A rescue craft's deck has an opening of 600 x 250 mm with 25 mm corners. This rim runs round it, carries the hatch, and spreads the pull of two lifting forks under the deck's edge. Datum: the opening's centre on the deck's top; x aft, y to the side.

- Leave the whole opening clear.
- Hatch: 650 x 300 mm, held by 16 hand-turned M4 screws that reach 5 mm below its underside, at x ±56, ±168, ±280 with y ±142, and at x ±317 with y ±50.
- Seal: bought soft sponge strip, 5 x 5 mm; tight under 1 m of water.
- Forks: M4 studs come up at x 118.5 and 143.5, y ±163, and stand 13.5 mm above the deck. Each takes a 9 mm washer, 0.8 mm thick, and a nut 5 mm high.
- One fork may pull up with 670 N.
- The deck is 346 mm wide, of ASA.
- 150 a year.

The rim is routed from 6 mm ABS sheet, which bonds well to the ASA deck. Six millimetres holds a full M4 heat-set insert, and with washer and nut uses 11.8 of the studs' 13.5 mm.

The land is 25 mm wide. The sponge groove runs 3 to 9 mm from the opening and the 5 mm insert holes centre on 17 mm, so 5.5 mm of plastic stays on either side of each hole, but 5.2 mm on the outside of the four by the rounded corners. The groove is 3.1 mm deep: with the hatch screwed down hard, the 5 mm sponge is squeezed by 38%, whoever turns the screws.

At the forks the rim grows ears 80 mm wide, out to y ±168, just enough for the washers. The pull acts 13 mm outside the ring: 670 × 13 / (80 × 6² / 6) = 18 MPa. The ears' corners are rounded to 5 mm.

The model, in build123d:

```python
"""Hatch rim."""

from build123d import *

HANDLES = (240, 1021)
BAND_Y = 163
ANCHOR_PITCH = 25
CROSS_L = 336  # across both ears, from tip to tip
RIM_EAR_W, RIM_EAR_R = 80, 5  # the ears' width along x, and the radius of their corners
ANCHORS = [(x, side * BAND_Y) for side in (-1, 1) for x in HANDLES]
ANCHOR_STUDS = [(x + end * ANCHOR_PITCH / 2, y) for x, y in ANCHORS for end in (-1, 1)]
SIDES = (-1, 1)
HATCH_X = 890
HATCH_L = 600
HATCH_W = 250
HATCH_R = 25
RIM_W = 25
RIM_T = 6
RIM_SCREW = 17
RIM_GROOVE = 6
RIM_GROOVE_W = 6
SPONGE_SET = 3.1
HATCH_PITCH = 112
HATCH_SCREWS = [(x * HATCH_PITCH, y * (HATCH_W / 2 + RIM_SCREW)) for x in (-2.5, -1.5, -0.5, 0.5, 1.5, 2.5) for y in SIDES] + [(x * (HATCH_L / 2 + RIM_SCREW), y * 50) for x in SIDES for y in SIDES]


def hatch_plan(grow):
    with BuildSketch() as plan:
        RectangleRounded(HATCH_L + 2 * grow, HATCH_W + 2 * grow, HATCH_R + grow)
    return plan.sketch


def hatch_ring(middle, width):
    """A band round the hatch's opening."""
    return hatch_plan(middle + width / 2) - hatch_plan(middle - width / 2)


def rim_plan():
    """The hatch rim's outline, with an ear over each aft anchor."""
    ring, x = hatch_plan(RIM_W), HANDLES[1] - HATCH_X
    with BuildSketch() as plan:
        add(ring)
        with Locations((x, 0)):
            Rectangle(RIM_EAR_W, CROSS_L)
        fillet([v for v in plan.vertices() if abs(v.X - x) < RIM_EAR_W], RIM_EAR_R)
    return plan.sketch


RIM_HOLES = HATCH_SCREWS + [(x - HATCH_X, y) for x, y in ANCHOR_STUDS if x > HATCH_X]

plan, groove = rim_plan() - hatch_plan(0), hatch_ring(RIM_GROOVE, RIM_GROOVE_W)
with BuildPart() as rim:
    extrude(plan, amount=RIM_T)
    extrude(Pos(0, 0, RIM_T) * groove, amount=-SPONGE_SET, mode=Mode.SUBTRACT)
    with Locations(*RIM_HOLES):
        Hole(2.5)

result = rim.part
```
